The 800 W mains motor that empties our cleaning robot needs a housing that holds it and leads its exhaust out. It weighs about 10 N and runs hot.

Measure from the front joint, rearward along the motor's axis. The joint is a 114 mm ring with four bosses for 3.5 mm screws, 64 mm from the axis at 60, 120, 240 and 300°. The motor is 100 mm across, with a 60 mm tail ending at 92 mm. A rubber mount on the tail is 66 mm across and 15 mm long; its flat end must be pressed at 98.2 mm. A 12 mm support post stands below, centred at 71 mm, its top 56 mm under the axis. The motor's 3.6 mm lead leaves downward at 50 mm.

Behind, a wall with 98 mm of louvres stands at 104.7 mm and leans 0.6°, its top rearward. A foam ring, 98 × 110 mm and 6 mm thick, closes the gap. Make 60,000 a year.

Heat, a mains motor and a steady clamp load point to flame-retardant nylon with 30 % glass, injection moulded.

The cup has 2.4 mm walls and tapers 1° from 114 mm at the joint, so it leaves the mould and passes just over the post. Its floor's inner face is at 98.2 mm, so the four screws press the motor forward through the rubber. A collar of 66 mm bore keeps the mount centred.

Air leaves around the collar through sixteen 11.5 mm holes, 16 × 104 = 1,660 mm² in all. The end face is cut at 0.6° to match the wall, about 4 mm away, so the foam is squeezed evenly and the exhaust goes only to the louvres.

The screws pass through flat ears 10 mm wide. A side pin makes the 4 mm lead hole; everything else draws along the axis.

CAD program (OpenSCAD, mm):

```openscad
/*
Motor cup. Z runs rearward from the front joint, and +Y points down.

BAG_Y1, CUP_Y0, CUP_Y1 and MOTOR_LEAD_Y also run rearward, along Z, but count from the machine's own zero, where the joint lies at 184.
*/

$fn = 192;
eps = 0.01;

STATION_WALL = 2.4;
DRAFT = 1.0;
RIB_DRAFT = 0.6;
CLEAR_LARGE = 4.1;
BAG_Y1 = 174;
CUP_R = 57;
CUP_Y1 = 284.6;
MOTOR_LEAD_Y = 234;
CUP_Y0 = BAG_Y1 + 10;
VACUUM_TAIL_R = 30;

length = CUP_Y1 - CUP_Y0;
lug_angles = [60, 120, 240, 300];

function polar(r, degrees) = [r * cos(degrees), r * sin(degrees)];

module slot(a, b, w) {
    hull() {
        translate(a) circle(d = w);
        translate(b) circle(d = w);
    }
}

// A round drawn from z0 up to z1, its side leaning in by the draft.
module drafted(r, z0, z1) {
    translate([0, 0, z0])
        cylinder(r1 = r, r2 = r - (z1 - z0) * tan(DRAFT), h = z1 - z0);
}

module shell() {
    difference() {
        union() {
            difference() {
                drafted(CUP_R, 0, length + 1);
                // the end face leans with the louvred wall
                translate([0, 0, length])
                    rotate([-RIB_DRAFT, 0, 0])
                        cylinder(d = 3 * CUP_R, h = 3);
            }
            linear_extrude(STATION_WALL)
                for (a = lug_angles)
                    slot([0, 0], polar(CUP_R + 7, a), 10);
        }
        drafted(CUP_R - STATION_WALL + eps * tan(DRAFT), -eps, length - STATION_WALL);
    }
}

// The ring hangs from the end wall and thins toward its free edge.
module tail_ring() {
    root = length - STATION_WALL;
    tip = length - 18;
    inner = VACUUM_TAIL_R + 3;
    outer = VACUUM_TAIL_R + 5.3;
    lean = (root - tip) * tan(DRAFT);
    rotate_extrude()
        polygon([
            [inner + lean, tip],
            [outer - lean, tip],
            [outer, root],
            [outer, root + eps],
            [inner, root + eps],
            [inner, root]
        ]);
}

module lead_hole() {
    translate([0, CUP_R - 6, MOTOR_LEAD_Y - CUP_Y0])
        rotate([-90, 0, 0])
            cylinder(d = 4, h = 31);
}

difference() {
    union() {
        shell();
        tail_ring();
    }
    translate([0, 0, -1])
        linear_extrude(length + 2) {
            for (k = [0:15])
                translate(polar(42.5, 22.5 * k)) circle(d = 11.5);
            circle(d = 40);
            for (a = lug_angles)
                translate(polar(CUP_R + 7, a)) circle(d = CLEAR_LARGE);
        }
    lead_hole();
}
```
